A desk robot's power slider shows through an opening in the front wall of its base. This trim lines the opening and keeps the slider in.

Measured from the opening's centre and the wall's outer face:

- The wall is 2.5 mm thick; the opening is 15.4 × 9.6 mm with 2 mm corners.
- The slider's pad, 9.2 × 7.4 mm with 1.2 mm corners, passes through and travels 2 mm to either side.
- Behind the wall the pad carries a plate, 19.6 × 9.4 mm, whose front lies 2.9 mm behind the outer face. It must not come out through the opening.
- A field of small holes starts 6.6 mm below the centre, and other trim 9 mm above it.
- Thumbs rub it all day; 150 a year.

The opening is 0.2 mm higher than the slider's plate, and at the end of travel one end of the plate laps the bare wall by only 0.1 mm, so the slider could be pulled out askew. The trim has to narrow the opening.

Its window is 13.6 × 7.8 mm, which leaves 0.2 mm round the pad at both ends of travel and catches the plate by 0.8 mm above and below. A sleeve with 0.8 mm walls lines the full 2.5 mm of the wall and stops 0.4 mm short of the plate, so the slider runs free.

Outside, a 1 mm flange of 17.2 × 10.6 mm hides the gap round the sleeve and stays clear of the hole field. Its front edge is chamfered by 0.3 mm for the thumb.

Milled 6061-T6, anodised, stands the rubbing. The window's 1.2 mm corners let a 2 mm cutter through the 3.5 mm depth. It is bonded in.

CAD program (CadQuery, mm):

```python
"""Slider bezel."""

import cadquery as cq

EDGE = 0.3  # chamfer round the flange's front
FACE_T = 2.5  # front wall
BEZEL_T = 1
SLIDER_WINDOW = (13.6, 7.8)
SLIDER_BEZEL = (17.2, 10.6)
SLIDER_R = 1.2
SLIDER_SLEEVE = 0.8


def grown(size, by):
    return size[0] + 2 * by, size[1] + 2 * by


def slab(place, size, r, height):
    """A rounded rectangle, extruded from a place along its z."""
    return (
        cq.Workplane("XY", origin=place)
        .rect(*size)
        .extrude(height)
        .edges("|Z")
        .fillet(r)
    )


size = SLIDER_BEZEL
r = SLIDER_R + 1
window = SLIDER_WINDOW
window_r = SLIDER_R
sleeve = SLIDER_SLEEVE

frame = (
    slab((0, 0, 0), size, r, BEZEL_T)
    .faces(">Z")
    .edges()
    .chamfer(EDGE)
    .union(slab((0, 0, 0), grown(window, sleeve), window_r + sleeve, -FACE_T))
    .cut(slab((0, 0, BEZEL_T), window, window_r, -BEZEL_T - FACE_T))
)

result = frame
```
